We need the load-bearing block of a linear guide carriage, 100,000 a year. It straddles a 20 mm wide rail and passes a table's load to four rows of 3.969 mm balls at 45 degrees.

Datum: y from the rail's middle, z from the block's underside.
- Loaded balls: y ±10, z 5.4 and 12.2. They return at y ±17.92, z 4.29 and 13.31.
- Rail top: z 12.9. The rail is 20 mm wide only from z 6.1 to 10.9 and below z -0.4; between them it has a 14.2 mm waist, from z 1.4 to 5. A ball retainer above it reaches z 15.3 and is 18.4 wide. Strips under the legs reach z 1.8 and y ±15.
- Table: face at z 25.4, width 63, M6 on 53 across x 40 along, or M5 from below. A 5 mm high shoulder locates one edge.
- Plastic end caps: M2.5 screws at y ±18.5, z 8.8 and y ±8, z 20.3. The latter pass 4.5 mm bosses, 2.6 long.

Load: 27.76 kN down, 10 kN lifting or sideways. Oily, with chips about.

Rolling contact needs a hard skin and the bridge a tough core, hence 20MnCr5, case-hardened and ground. Milling from a solid block would cut nearly half of it away, and forging close to the section saves much of that; the legs slope outward toward the flange so that they leave the die.

The M5 heads get 9.5 mm seats, which on 40 mm centres take 49.5 mm, so the body is 50.5 mm long. These screws pass through the M6 threads, whose usual 5 mm core would leave them no play, so it is drilled 5.3 mm. That gives them 0.15 mm all round and keeps about 65% of the thread's height, which over 8.7 mm of length still outlasts an M6 screw. Lift bends the bridge with 5 kN x 31.1 mm = 156 N m. At its thinnest, 9.2 mm, that gives about 220 MPa of bending stress.

Raceways have a 2.04 mm radius, 0.514 of the ball, centred slightly behind it so that contact falls at 45 degrees. Return bores are 4.4 mm, with 1.1 mm of steel left beside the cap screws' holes. Bores and raceways flare to 4.8 mm at the ends. If the raceways kept their full height of contact up to this short flare, balls would enter under load over an edge. So the last 3 mm at each end are ground to fall away smoothly, to 0.01 mm deeper at the flare, which eases them in. The model notes this grinding and draws the raceways straight.

Only three raised lands touch the table, which limits grinding. The datum edge is 7 mm high with a relief below. Sockets for the bosses are 4.6 mm wide and 2.8 mm deep.

The model, in CadQuery:

```python
"""Body."""

import math
import cadquery as cq

RAIL_W = 20
MOUNTED_H, GAP = 30, 4.6  # top and underside of the carriage above the rail's base
HEIGHT = MOUNTED_H - GAP
BALL_D, GROOVE_R, CONTACT = 3.969, 2.04, 45  # the maker sets the preload by the balls' grade, in steps of microns
ROW_Z, ROW_PITCH = 8.8, 6.8  # middle between the two rows, and their distance
WAY_D, TURN_R, SPLAY = 4.4, 4, 8  # return way, turn radius, each circuit's tilt from level
TURN_Y = RAIL_W / 2 + TURN_R * math.cos(math.radians(SPLAY))
TURN_RISE = ROW_PITCH / 2 + TURN_R * math.sin(math.radians(SPLAY))
LENGTH, WIDTH, FLANGE_T = 50.5, 63, 10
EDGE, LOW_EDGE, BREAK = 1, 1.5, 0.3  # chamfers over and under the flange's edge, and round the ends
LAND_W, OUTER_LAND_Y, RECESS = 10, 21.5, 0.8
FLANGE_Z, RECESS_Z = HEIGHT - FLANGE_T, HEIGHT - RECESS
DATUM_H, DATUM_RELIEF = 7, 0.5
LEG_FOOT_Y, LEG_ROOT_Y = 21.3, 24.5
ROOT_R = 1  # inside corners are round for the die and the cutter
CHANNEL_Y, CEILING, REBATE_Y, REBATE_H = 9.9, 15.4, 16, 1.8  # the raceways run 47 degrees past the contact to this wall
RELIEF_Y = 10.3  # the wall between two raceways stands back from the rail's side
BOLT_X, BOLT_Y, BOLT_D, BOLT_SINK = 40, 53, 6, 7.5  # table face of a size 20 flanged carriage, ISO 12090-1; M6 on a 5.3 mm core, to pass an M5
SPOT_D, SPOT_T = 9.5, 9.5  # seat for an M5 head, and the flange left over it
MOUTH_D = 4.8  # lead-in of raceways and return bores
CROWN, CROWN_L = 0.01, 3  # each raceway's ends are ground deeper, to ease the balls in; it is drawn straight
SCREW_D = 2.5
LEG_SCREW_Y = 18.5
BRIDGE_SCREW_Y, BRIDGE_SCREW_Z, TAP_DEPTH = 8, 20.3, 8.5
SOCKET_D = 4.6
SOCKET_DEPTH = 2.8
LEAD_IN = 0.25  # of the sockets
SIDES = (1, -1)
LEG_SCREWS = [(s * LEG_SCREW_Y, ROW_Z) for s in SIDES]
BRIDGE_SCREWS = [(s * BRIDGE_SCREW_Y, BRIDGE_SCREW_Z) for s in SIDES]
BORES = [(s * (2 * TURN_Y - RAIL_W / 2), ROW_Z + k * (2 * TURN_RISE - ROW_PITCH / 2)) for s in SIDES for k in SIDES]
OFF_Y, OFF_Z = ((GROOVE_R - BALL_D / 2) * f(math.radians(CONTACT)) for f in (math.cos, math.sin))
GROOVES = [(s * (RAIL_W / 2 - OFF_Y), ROW_Z + k * (ROW_PITCH / 2 - OFF_Z)) for s in SIDES for k in SIDES]


def section_plane():
    return cq.Workplane("YZ", origin=(-LENGTH / 2, 0, 0))


def body_profile():
    side = WIDTH / 2
    roots = [(CHANNEL_Y, CEILING), (REBATE_Y, REBATE_H), (LEG_ROOT_Y, FLANGE_Z), (OUTER_LAND_Y - RECESS, RECESS_Z), (LAND_W / 2 + RECESS, RECESS_Z)]
    half = [(CHANNEL_Y, CEILING), (CHANNEL_Y, REBATE_H), (REBATE_Y, REBATE_H), (REBATE_Y, 0),
            (LEG_FOOT_Y, 0), (LEG_ROOT_Y, FLANGE_Z), (side - LOW_EDGE, FLANGE_Z), (side, FLANGE_Z + LOW_EDGE),
            (side, HEIGHT - EDGE), (side - EDGE, HEIGHT), (OUTER_LAND_Y, HEIGHT), (OUTER_LAND_Y - RECESS, RECESS_Z),
            (LAND_W / 2 + RECESS, RECESS_Z), (LAND_W / 2, HEIGHT)]

    def at_root(edge):
        c = edge.Center()
        return any(math.hypot(abs(c.y) - y, c.z - z) < 0.01 for y, z in roots)

    profile = (
        section_plane()
        .polyline(half + [(-y, z) for y, z in reversed(half)])
        .close()
        .extrude(LENGTH)
        .edges("|X")
        .filter(at_root)
        .fillet(ROOT_R)
    )
    # relief under the datum edge
    relief = (
        section_plane()
        .center(DATUM_RELIEF - side - FLANGE_T / 2, HEIGHT - DATUM_H - FLANGE_T / 2)
        .rect(FLANGE_T, FLANGE_T)
        .extrude(LENGTH)
        .edges("|X")
        .fillet(ROOT_R)
    )
    # raceways
    raceways = section_plane().pushPoints(GROOVES).circle(GROOVE_R).extrude(LENGTH)
    wall = section_plane().center(0, ROW_Z).rect(2 * RELIEF_Y, ROW_PITCH).extrude(LENGTH)
    return profile.cut(relief).cut(raceways).cut(wall)


body = (
    body_profile()
    .faces("<X or >X")
    .edges()
    .filter(lambda e: e.Center().z > CEILING + ROOT_R or abs(e.Center().y) > LEG_FOOT_Y)
    .chamfer(BREAK)
)

for s in SIDES:
    end = cq.Workplane(cq.Plane(origin=(s * LENGTH / 2, 0, 0), xDir=(0, s, 0), normal=(s, 0, 0)))
    body = (
        body.copyWorkplane(end)
        .pushPoints(BORES)
        .cskHole(WAY_D, MOUTH_D, 90)
        .pushPoints(GROOVES)
        .cskHole(BALL_D / 2, MOUTH_D, 90, BALL_D)
        .pushPoints(LEG_SCREWS + BRIDGE_SCREWS)
        .hole(SCREW_D, TAP_DEPTH)
        .pushPoints(BRIDGE_SCREWS)
        .cskHole(SOCKET_D, SOCKET_D + 2 * LEAD_IN, 90, SOCKET_DEPTH)
    )

body = (
    body.copyWorkplane(cq.Workplane("XY", origin=(0, 0, HEIGHT)))
    .rarray(BOLT_X, BOLT_Y, 2, 2)
    .cskHole(BOLT_D, BOLT_SINK, 90, FLANGE_T)
)
spots = cq.Workplane("XY").rarray(BOLT_X, BOLT_Y, 2, 2).circle(SPOT_D / 2).extrude(HEIGHT - SPOT_T)

result = body.cut(spots)
```
